- Carries torque from a geared motor to the sprocket of a toy's track.
- Measured outward from the motor module's output face:
  - the module's cross socket runs from 0.3 to 8.1 mm inside the face;
  - a frame beam with a round 4.9 mm hole, in which the part turns, lies at 0.1 to 7.9 mm;
  - a spacer sleeve lies at 8.2 to 15.8 mm;
  - the sprocket's hub lies at 16.1 to 23.9 mm;
  - a retaining sleeve lies at 24.2 to 31.8 mm.
- Socket, sleeves and hub have cross holes: 4.72 mm over one pair of arms, 4.86 mm over the other, slots 1.88 mm wide.
- The track's outer edge is at 39 mm; nothing may stand beyond it.
- Highest torque 0.052 N m, with 2.6 N of track pull at the sprocket.
- A child fits it by hand. 200,000 a year.

Torque has to pass through pieces that a child slides on, so the whole length is one cross section, 4.78 mm over the tips with 1.84 mm arms. It is 0.06 mm tight over one pair of a cross hole's arms and has 0.12 mm of play in the beam's round hole.

Acetal runs well in a plastic beam, and at these loads steel isn't needed. The bending moment is 2.6 N x 16 mm = 42 N mm, about 6 MPa. Twisting adds about 6 MPa of shear.

The length is 43.8 mm. The inner end stops 0.2 mm short of the socket's floor, and the outer end stands 4 mm past the retaining sleeve, still 3 mm inside the track's edge.

Both ends taper over 0.7 mm to find the holes. It comes from a plain two-plate mould, gated on one end. The ends are alike, so a child may fit the gate mark inward, 0.2 mm from the socket's floor: it is trimmed to stand out 0.1 mm at most.

The model, in CadQuery:

```python
"""Drive axle, along z. The origin is the middle of its length, 14 mm outward from the motor module's output face; +z points into the module."""

import cadquery as cq

PITCH = 8
AXLE_D, AXLE_ARM = 4.78, 1.84  # tight in a cross hole, running in a round one; the system's fits need moulds held to 0.02

AXLES = {"axle_2": 2, "axle_3": 3, "axle_5": 5, "axle_6": 6, "axle_9": 9, "drive_axle": 5.5, "stop_axle": 5.5}
length = AXLES["drive_axle"]

half, r = length * PITCH / 2 - 0.1, AXLE_D / 2

cross = (
    cq.Workplane("XY")
    .box(AXLE_D + 1, AXLE_ARM, 2 * half)
    .union(cq.Workplane("XY").box(AXLE_ARM, AXLE_D + 1, 2 * half))
)

result = (
    cq.Workplane("XY")
    .cylinder(2 * half, r)
    .faces("|Z")
    .edges()
    .chamfer(0.7)
    .intersect(cross)
)
```
